Joins a gantry's moving beam to its left rail carriage. Datum: centre of the carriage's top.

- Carriage: 27 wide, 45.4 long with seals; four M3 threads on a 20 square, 3.5 deep.
- Beam: 40 wide, 20 high, underside 16 up, end 14.5 outboard; M4 nuts in its side slots. It must lift out upward.
- Drive belt: 6 wide, 0.63 thick between teeth, 2 mm pitch, 1 outboard. Both ends finish here, on the carriage; the return run passes 12.7 higher. Pull 31 N.
- Hung motor: NEMA 17, axis 65 outboard and 10.2 rearward, face 26 up. Its belt pulls up to 40 N inboard, 46.4 up. It runs near 55 °C. The second mirror's mount shares its four screws.
- Cable chain's end: 31.2 outboard, screws 10.5 and 18.5 rearward, seat 13 up. One lead, the X switch's, goes on to the beam's top with its plug, 8.2 x 4.8. A hose chain's screw: 9 inboard, 31 rearward, 36 up.
- Front stop: an M3 screw's head on the rail's centreline, just below the carriage's top.
- Rear stop and home switch: a post 10 to 15 outboard and a switch's lever 22 outboard, 15 up, meet the rear face, 35 rearward.
- 50 a year; no moulds.

One print does five jobs here, which separate brackets would do with more screws and more error. PETG bears the 55 °C motor, and 50 a year pay for no mould.

- The beam drops into a pocket 40.3 wide, and four M4 screws hold it through the cheeks.
- The underside has belt teeth with a 0.5 gap, so the four carriage screws squeeze the 0.63 web. Keepers at front and rear start 23.5 from the middle, just clear of the seals, and hold the belt's ends during fitting. The front one meets the stop screw.
- A 7.4 x 3.4 tunnel passes the return run.
- The motor hangs under a wing 10 thick. Its belt bends the wing with 40 x 15.4 N mm, about 1.3 MPa beside the motor's opening.
- A 12 mm hole and a duct lead the cable up; their pointed sides print without support.

It is printed on its inner face, so that pocket and teeth stand upright.

CAD program (FreeCAD, mm):

```python
"""Left beam holder. Stands on the left Y carriage, centred on it; its wing carries the X motor and the Y chain's end."""

import FreeCAD as App
import Part
from FreeCAD import Vector
import math

CELL = 20
RAIL_X = 204.5
CAR_W = 27
CAR_BLOCK_L = 32.4
CAR_HOLES = 20
STOP_SEAT, STOP_PLAY = 2, 0.1  # a hollow of this depth takes a stop screw's head on a full face
CAP_HEADS = {3: (5.5, 3, 2.5), 4: (7, 4, 3), 5: (8.5, 5, 4)}
CLEAR = {3: 3.4, 4: 4.5, 5: 5.5}
COUNTERBORES = {3: 7.5, 4: 7.6, 5: 9.2}  # that for M3 takes a washer
TAPPING_PILOT = 2.3
TAPPING_DEEP = 9
LEAD_IN = 0.5
BELT_PITCH = 2
BELT_W = 6
TEETH = 20
PITCH_R = TEETH * BELT_PITCH / (2 * math.pi)
CLAMP_GAP, CLAMP_GROOVE, CLAMP_GROOVE_W, CLAMP_FLANK = 0.5, 0.95, 1.5, 70  # a belt's web is squeezed by a fifth under the clamp's teeth
Y_CLAMP_TEETH = 36
BELT_WAY_W, BELT_WAY_H = 6.6, 2  # leads a belt to its clamp
KEEPER_FROM, KEEPER_DROP, KEEPER_SLIT, KEEPER_RIM = 23.5, 4.3, 0.2, 0.5  # holds a Y belt's end in its grooves while the holder is fitted
MOTOR_HOLES = 31
PILOT_SEAT = 22.3
Y_BELT_OUT = 1
BEAM_LEFT = -219
BEAM_END_PLAY = 0.4
HOLDER_FLOOR, HOLDER_HALF, HOLDER_CHAMFER, HOLDER_PLAY = 16, 35, 5, 0.15
HOLDER_H = HOLDER_FLOOR + CELL
HOLDER_OUT = 220
HOLDER_LIP = 1.5  # reference edge against the carriage's side
HOLDER_SCREW_GRIP, BEAM_SCREW_GRIP = 12.5, 7
BEAM_SCREWS_OUT = (-1, 8.5)  # outward from the Y rail
TUNNEL_W, TUNNEL_H = 7.4, 3.4  # the belt's return run passes here
WING_END, WING_FRONT, WING_T = -292, -15.5, 10
WING_KNEE, WING_ROOT = -244, -224.5
WING_STEP, WING_CHAIN_Z = -246.5, 13
WING_SLOT_XS, WING_SLOT_W, WING_SLOT_TRAVEL = (-284, -254.5), 4.2, 9.5
WING_CHANNEL_W, WING_CHANNEL_DEPTH = 15, 7
CABLE_HOLE, CABLE_HOLE_Y = 12, 27.5
DUCT_MOUTH, DUCT_Y = 13.5, -9.5
DUCT_D, DUCT_Z, DUCT_OVER = 10.5, 28, 3  # leads the X switch's cable under the belt, and passes its plug
X_MOTOR_X = -269.5
X_BELT_Y = 10.2  # the belt's back lies on the X carriage's side
END_HOLES = (8.5, 16.5)
Y_CHAIN_X = -235.7
Y_CHAIN_MOVING = 2
X_CHAIN_Y = 31
X_CHAIN_FIXED = -179
X = Vector(1, 0, 0)
Y = Vector(0, 1, 0)
Z = Vector(0, 0, 1)


def block(xs, ys, zs):
    """A box between two faces on each axis."""
    size = [abs(b - a) for a, b in (xs, ys, zs)]
    return Part.makeBox(*size, Vector(min(xs), min(ys), min(zs)))


def both(width, middle=0):
    return (middle - width / 2, middle + width / 2)


def prism(points, way):
    """A polygon, extruded along way."""
    return Part.Face(Part.makePolygon([*points, points[0]])).extrude(way)


def slot(travel, width):
    """A slot along x, centred on the origin."""
    a, r = travel / 2, width / 2
    edges = [
        Part.LineSegment(Vector(-a, -r, 0), Vector(a, -r, 0)),
        Part.Arc(Vector(a, -r, 0), Vector(a + r, 0, 0), Vector(a, r, 0)),
        Part.LineSegment(Vector(a, r, 0), Vector(-a, r, 0)),
        Part.Arc(Vector(-a, r, 0), Vector(-a - r, 0, 0), Vector(-a, -r, 0)),
    ]
    return Part.Face(Part.Wire([e.toShape() for e in edges]))


def teardrop(d, blunt=False):
    """A hole that prints without support when its point, toward -x, is up; a blunt one has a short bridge there."""
    r = d / 2
    s = r / math.sqrt(2)
    if blunt:
        flat = r * (math.sqrt(2) - 1)
        point = [Vector(-r, flat, 0), Vector(-r, -flat, 0)]
    else:
        point = [Vector(-r * math.sqrt(2), 0, 0)]
    arc = Part.Arc(Vector(-s, -s, 0), Vector(r, 0, 0), Vector(-s, s, 0)).toShape()
    flanks = Part.makePolygon([Vector(-s, s, 0), *point, Vector(-s, -s, 0)])
    return Part.Face(Part.Wire([arc, *flanks.Edges]))


def belt_grip(grooves, width):
    """The room of a belt along y under a toothed clamp: its back lies on z = 0."""
    x, end, top = -width / 2, grooves * BELT_PITCH / 2, CLAMP_GAP + CLAMP_GROOVE
    wide = CLAMP_GROOVE_W / 2
    narrow = wide - CLAMP_GROOVE / math.tan(math.radians(CLAMP_FLANK))
    points = [Vector(x, -end, 0), Vector(x, -end, CLAMP_GAP)]
    for i in range(grooves):
        y = (i + 0.5) * BELT_PITCH - end
        points += [Vector(x, y - wide, CLAMP_GAP), Vector(x, y - narrow, top),
                   Vector(x, y + narrow, top), Vector(x, y + wide, CLAMP_GAP)]
    points += [Vector(x, end, CLAMP_GAP), Vector(x, end, 0)]
    return prism(points, X * width)


def stop_seat(d, face, way, zs):
    """The hollow for an upright stop screw's head in the point face, which looks along way."""
    head = CAP_HEADS[d][0] / 2 + STOP_PLAY
    return Part.makeCylinder(head, zs[1] - zs[0], Vector(*face, zs[0]) + way * (head - STOP_SEAT))


def beam_seat(side, end):
    """What is cut out for the beam, the return run and the screws, about the carriage's top: side is the way outward, end where the beam's pocket stops."""
    inner, half, floor = -side * CAR_W / 2, CELL + HOLDER_PLAY, HOLDER_FLOOR
    flank = [(half, floor), (half, HOLDER_H - LEAD_IN), (half + LEAD_IN, HOLDER_H)]
    pocket = [Vector(end, y, z) for y, z in [*flank, *[(-y, z) for y, z in flank[::-1]]]]
    cuts = [prism(pocket, X * (inner - end))]
    cuts.append(block(both(TUNNEL_W, side * Y_BELT_OUT), both(2 * HOLDER_HALF), both(TUNNEL_H, 2 * PITCH_R)))
    for x in both(CAR_HOLES):
        for y in both(CAR_HOLES):
            cuts.append(Part.makeCylinder(CLEAR[3] / 2, floor, Vector(x, y, 0)))
            cuts.append(Part.makeCylinder(COUNTERBORES[3] / 2, floor - HOLDER_SCREW_GRIP, Vector(x, y, HOLDER_SCREW_GRIP)))
    for y in both(CAR_HOLES):  # the inner counterbores run out at the holder's face
        cuts.append(block((-side * CAR_HOLES / 2, inner), both(COUNTERBORES[3], y), (HOLDER_SCREW_GRIP, floor)))
    for way in (1, -1):
        for x in BEAM_SCREWS_OUT:
            start, out = Vector(side * x, way * CELL, floor + CELL / 2), Vector(0, way, 0)
            cuts.append(Part.makeCylinder(CLEAR[4] / 2, HOLDER_HALF - CELL, start, out))
            cuts.append(Part.makeCylinder(COUNTERBORES[4] / 2, HOLDER_HALF - CELL - BEAM_SCREW_GRIP, start + out * BEAM_SCREW_GRIP, out))
    return cuts[0].multiFuse(cuts[1:])


def y_belt_anchor(holder, side, inner, outer):
    """The grip for a Y belt in an underside that lies on the carriage's top and reaches from x = inner to outer.

    Each end is pushed sideways into the toothed slit over a keeper, and stays there; the carriage screws then press both on the carriage.
    The front keeper also meets the stop screw.
    """
    belt = side * Y_BELT_OUT
    root, rim = belt - side * BELT_WAY_W / 2, belt + side * (BELT_W / 2 + KEEPER_RIM)
    for way in (1, -1):
        ys = (way * KEEPER_FROM, way * HOLDER_HALF)
        holder = holder.fuse(block((inner, rim), ys, (-KEEPER_DROP, 0)))
        holder = holder.cut(block((root, outer), ys, (-KEEPER_SLIT, 0)))
        holder = holder.cut(block((belt + side * BELT_W / 2, outer), ys, (0, BELT_WAY_H)))
    holder = holder.cut(belt_grip(Y_CLAMP_TEETH, BELT_WAY_W).translated(Vector(belt, 0, 0)))
    wall, high = belt + side * BELT_WAY_W / 2, CLAMP_GAP + CLAMP_GROOVE
    # the grip's outer wall leans at 45 degrees, and so prints without support
    slope = [Vector(x, -HOLDER_HALF, z) for x, z in [(wall, 0), (wall + side * high, 0), (wall, high)]]
    holder = holder.cut(prism(slope, Y * (2 * HOLDER_HALF)))
    return holder.cut(stop_seat(3, (0, -HOLDER_HALF), Vector(0, -1, 0), (-KEEPER_DROP, -KEEPER_SLIT)))


end, step, motor, chain = (x + RAIL_X for x in (WING_END, WING_STEP, X_MOTOR_X, Y_CHAIN_X))
half, cut, foot = HOLDER_HALF, HOLDER_CHAMFER, RAIL_X - HOLDER_OUT
wing = [(end + cut, half), (end, half - cut), (end, WING_FRONT + cut), (end + cut, WING_FRONT), (WING_KNEE + RAIL_X, WING_FRONT)]
plan = [(CAR_W / 2, half), *wing, (WING_ROOT + RAIL_X, -half), (CAR_W / 2, -half)]
holder = prism([Vector(x, y, 0) for x, y in plan], Z * HOLDER_H)
edge = [Vector(CAR_W / 2, y, z) for y, z in [(-half, HOLDER_H), (-half, HOLDER_H - cut), (cut - half, HOLDER_H)]]
holder = holder.cut(prism(edge, X * (step - CAR_W / 2)))
holder = holder.cut(block((end, step), both(2 * half), (0, HOLDER_H - WING_T)))
holder = holder.cut(block((step, foot), both(2 * half), (0, WING_CHAIN_Z)))
holder = holder.fuse(block((foot, -CAR_W / 2 - HOLDER_PLAY), both(CAR_BLOCK_L), (-HOLDER_LIP, 0))).removeSplitter()
holder = holder.cut(beam_seat(-1, BEAM_LEFT - BEAM_END_PLAY + RAIL_X))
holder = y_belt_anchor(holder, -1, CAR_W / 2, foot)

# NEMA 17 face, with slots that the second mirror's mount shares, and a channel to the wing's end
pilot = Vector(motor, X_BELT_Y, HOLDER_H - WING_T)
holder = holder.cut(Part.makeCylinder(PILOT_SEAT / 2, WING_T, pilot))
holder = holder.cut(Part.makeCone(PILOT_SEAT / 2 + LEAD_IN, PILOT_SEAT / 2, LEAD_IN, pilot))
for x in WING_SLOT_XS:
    for y in both(MOTOR_HOLES, X_BELT_Y):
        opening = slot(WING_SLOT_TRAVEL, WING_SLOT_W).translated(Vector(x + RAIL_X, y, HOLDER_H - WING_T))
        holder = holder.cut(opening.extrude(Z * WING_T))
holder = holder.cut(block((end, motor), both(WING_CHANNEL_W, X_BELT_Y), (HOLDER_H - WING_CHANNEL_DEPTH, HOLDER_H)))

# cable ways: toward the wing, the hole and the duct's mouth have three flats in place of their arcs
cable_hole = teardrop(CABLE_HOLE, blunt=True).translated(Vector(chain, CABLE_HOLE_Y, 0))
holder = holder.cut(cable_hole.extrude(Z * HOLDER_H))
profile = teardrop(DUCT_MOUTH, blunt=True)
front = profile.common(block((-DUCT_MOUTH, DUCT_MOUTH), (-DUCT_MOUTH, 0), (-1, 1))).Faces[0]
mouth = profile.extrude(Z * HOLDER_H).fuse(front.revolve(Vector(0, 0, 0), X, 180))
holder = holder.cut(mouth.translated(Vector(chain, DUCT_Y, DUCT_Z + 1)))
duct = teardrop(DUCT_D).rotated(Vector(0, 0, 0), X, 90).translated(Vector(chain, DUCT_Y - DUCT_OVER, DUCT_Z))
holder = holder.cut(duct.extrude(Y * (CABLE_HOLE_Y - DUCT_Y + 2 * DUCT_OVER)))

# pilots for the chains' end links
for at in [*[(chain, Y_CHAIN_MOVING + at, WING_CHAIN_Z) for at in END_HOLES],
           (X_CHAIN_FIXED - END_HOLES[1] + RAIL_X, X_CHAIN_Y, HOLDER_H - TAPPING_DEEP)]:
    holder = holder.cut(Part.makeCylinder(TAPPING_PILOT / 2, TAPPING_DEEP, Vector(*at)))

result = holder.removeSplitter()
Part.show(result)
```
